The left side of a light-tight bench cabinet, 483 mm high and 283 mm deep, carries a 3 kg door. Datum: outer face, mid-depth, lower edge; y runs rearward, z up.

- Door foam meets the wall's front edge 20.25 mm inboard, at y -152.6; the front face is at y -141.5.
- Front rails, 320 mm long and centred in the 356 mm width, occupy z 0 to 28 and 403 to 431.
- Above z 431 a header reaches y -159.5; its top 40 mm slopes back 20 degrees.
- Hinge screws, M3: y -133, z 72, 86, 358, 372. They thread into a 12 x 340 x 4 mm steel bar, welded upright inside the wall. The hinges stop the door at 180 degrees; its knob is 312 mm from their pins.
- M4 screws: roof y -50 and 40, z 471; camera shelf y -45 and 35, z 356; base y ±110, z 11, where the cabinet first stands 2 mm high.
- Earth stud, 4 mm: y 60, z 320.
- A 150 x 113 mm flap, centred at y 0 with its foot at z 54, needs 1 mm round it and 2 mm below.

Make 500 yearly.

One sheet of 1.5 mm DC01 can be side, door frame and sealing edge together. It is laser cut and takes two bends: a front stile, then a lip that runs 11.1 mm forward to the foam. The lip and the inner part of the stile are cut away where the two rails fit.

The header's end is a flat extension of the same sheet, cut to the 20 degree slope, so it needs no further bend or seam.

The flap opening is 152 x 116 mm, with the extra gap at the bottom. Roof and shelf holes are 4.5 mm. The base holes are upright slots, 8 x 4.5 mm, which let an M4 screw enter with the wall 2 mm high or low.

The door pulls on the upper hinge with about 30 x 180/286 = 19 N. Its holes lie 8.5 mm behind the front face, close to the stiff bend. A push on the open door at its stop loads the screws far more. The wall leaves pry about their rear edges, 4 mm behind the screws, so 10 N at the knob pulls on the four screws with about 10 x 312/4 = 780 N in all. The welded bar is needed to spread this along the sheet.

The model, in CadQuery:

```python
"""Left wall. x starts at the middle of the cabinet's width, so the outer face is at x -178; y and z start at mid-depth and the lower edge."""

from math import radians, tan
import cadquery as cq

T = 1.5
M3_CLEAR = 3.4
M4_CLEAR = 4.5
W, D, H = 356, 283, 483
SHELL_Z = 65
TOP, FRONT, BACK = SHELL_Z + H, -D / 2, D / 2
OPENING_W, RAIL_H = 314, 28
HEAD_H = 52
HEAD_SLOPE_H = 40
HEAD_ANGLE = 20
HEAD_BACK = HEAD_SLOPE_H * tan(radians(HEAD_ANGLE))
DOOR_D = 16
DOOR_GAP = 1
DOOR_Y = FRONT - DOOR_GAP - DOOR_D
HEAD_Y = DOOR_Y - 1
SEAL_T = 6
DOOR_SQUEEZE = 1.6
LIP = FRONT - DOOR_Y - T - SEAL_T + DOOR_SQUEEZE
HINGE_Z = (144, 430)
HINGE_HOLE_Y = 9
HINGE_HOLE_Z = 7
FLAP_W, FLAP_H, FLAP_GAP, HEEL_GAP, SIDE_DOOR_Z = 150, 113, 1, 2, 119
PLATE_Z = 408
CASE_SLOT = 8
SIDES = (-1, 1)

# Places on the wall as (y, z), with z from the foot of the shell
CASE_SCREWS = [(y, 76 - SHELL_Z) for y in (-110, 110)]
HATCH = (0, SIDE_DOOR_Z - SHELL_Z + (FLAP_H + FLAP_GAP - HEEL_GAP) / 2)
JAMB_SCREWS = [(FRONT - DOOR_GAP / 2 + HINGE_HOLE_Y, z + s * HINGE_HOLE_Z - SHELL_Z) for z in HINGE_Z for s in SIDES]
ROOF_SCREWS = [(y, TOP - 12 - SHELL_Z) for y in (-50, 40)]
WALL_EARTH = (60, 385 - SHELL_Z)
PLATE_SCREWS = [(y, PLATE_Z + 13 - SHELL_Z) for y in (-45, 35)]


def block(x, y, z):
    """A box between two x, two y and two z."""
    size = [b - a for a, b in (x, y, z)]
    return cq.Workplane("XY", origin=(x[0], y[0], z[0])).box(*size, centered=False)


def bends(*corners):
    """Selects the upright edges at the given corners of the folded sheet."""
    first, second = [cq.selectors.NearestToPointSelector((x, y, H / 2)) for x, y in corners]
    return first + second


jamb, stile_h, wall_y = OPENING_W / 2 + T, H - HEAD_H, FRONT + 2 * T
side = cq.Workplane("YZ", origin=(-W / 2, 0, 0))

# the folded sheet: wall, front and lip
wall = (
    cq.Workplane("XY")
    .polyline([
        (-W / 2, BACK),
        (-W / 2, FRONT),
        (-jamb, FRONT),
        (-jamb, FRONT - LIP),
        (-jamb + T, FRONT - LIP),
        (-jamb + T, FRONT + T),
        (-W / 2 + T, FRONT + T),
        (-W / 2 + T, BACK),
    ])
    .close()
    .extrude(H)
    .edges(bends((-W / 2, FRONT), (-jamb + T, FRONT + T)))
    .fillet(2 * T)
    .edges(bends((-W / 2 + T, FRONT + T), (-jamb, FRONT)))
    .fillet(T)
)

for ends in ((0, RAIL_H), (stile_h - RAIL_H, stile_h)):  # room for the rails
    wall = wall.cut(block((-OPENING_W / 2 - 2 * T, 0), (HEAD_Y, wall_y), ends))
wall = wall.cut(block((-W / 2, 0), (HEAD_Y, wall_y + T), (stile_h, H)))

# cheek of the header
cheek = (
    side.polyline([
        (HEAD_Y, stile_h + T),
        (0, stile_h + T),
        (0, H),
        (HEAD_Y + HEAD_BACK, H),
        (HEAD_Y, H - HEAD_SLOPE_H),
    ])
    .close()
    .extrude(T)
)
wall = wall.union(cheek)

result = (
    wall.copyWorkplane(side)
    .pushPoints([HATCH])
    .rect(FLAP_W + 2 * FLAP_GAP, FLAP_H + FLAP_GAP + HEEL_GAP)
    .cutBlind(T)
    # the cabinet settles on its seal before it is screwed fast
    .copyWorkplane(side)
    .pushPoints(CASE_SCREWS)
    .slot2D(CASE_SLOT, M4_CLEAR, 90)
    .cutBlind(T)
    .copyWorkplane(side)
    .pushPoints(ROOF_SCREWS + PLATE_SCREWS)
    .circle(M4_CLEAR / 2)
    .cutBlind(T)
    .copyWorkplane(side)
    .pushPoints(JAMB_SCREWS)
    .circle(M3_CLEAR / 2)
    .cutBlind(T)
    .copyWorkplane(side)
    .pushPoints([WALL_EARTH])
    .circle(4 / 2)
    .cutBlind(T)
)
```
